Pressed steel caps close both ends of a gearbox's output bore and keep the ball bearings in. One gasket seals each cap against its housing boss.

- The bearing is 72 mm in diameter and stands 0.3 mm proud of the boss face.
- The cap must never clamp the bearing. End float under it: no more than 0.3 mm.
- The cap is a disc of 88 mm diameter, with four ears of 7.5 mm radius centred on its screws.
- Four M6 screws on a 63 mm square.
- Splash oil inside at up to 90 °C; road water outside.
- 8,000 a year.

Thickness matters most here, because the gasket also spaces the cap off the bearing. At 0.5 mm it leaves 0.5 − 0.3 = 0.2 mm of float before it settles under the screws. A 0.3 mm sheet would leave none.

The material is oil-proof gasket card, cut with a steel-rule die, which is a cheap tool for a flat shape.

The outline follows the cap, ears included. The bore is 72.5 mm, so the edge stays off the bearing's outer ring and cannot be pinched under it. That leaves a sealing land 7.75 mm wide. The screw holes are 6.6 mm, with 4.2 mm of card outside them and 5 mm toward the bore, enough for the strip to survive cutting and handling.

The part in FreeCAD (millimetres):

```python
"""Cap gasket."""

import math
import FreeCAD as App
import Part
from FreeCAD import Vector

CAP_PITCH = 63
GASKET_T = 0.5
M6_CLEAR = 6.6
CAP_R = 44
CAP_EAR_R = 7.5
BEARING_OD = 72

corners = [
    Vector(x * CAP_PITCH / 2, y * CAP_PITCH / 2, 0)
    for x in (-1, 1)
    for y in (-1, 1)
]


def cap_blank(thickness, r=CAP_R, ear_r=CAP_EAR_R, blend=3):
    ears = [Part.makeCylinder(ear_r, thickness, p) for p in corners]
    blank = Part.makeCylinder(r, thickness).multiFuse(ears).removeSplitter()
    edges = [
        e
        for e in blank.Edges
        if e.BoundBox.ZLength > thickness / 2
        and abs(math.hypot(e.CenterOfMass.x, e.CenterOfMass.y) - r) < 0.01
        and abs(e.CenterOfMass.y) > 1
    ]
    return blank.makeFillet(blend, edges)


holes = [Part.makeCylinder(BEARING_OD / 2 + 0.25, GASKET_T)]
holes += [Part.makeCylinder(M6_CLEAR / 2, GASKET_T, p) for p in corners]
gasket = cap_blank(GASKET_T).cut(holes)

result = gasket
Part.show(result)
```
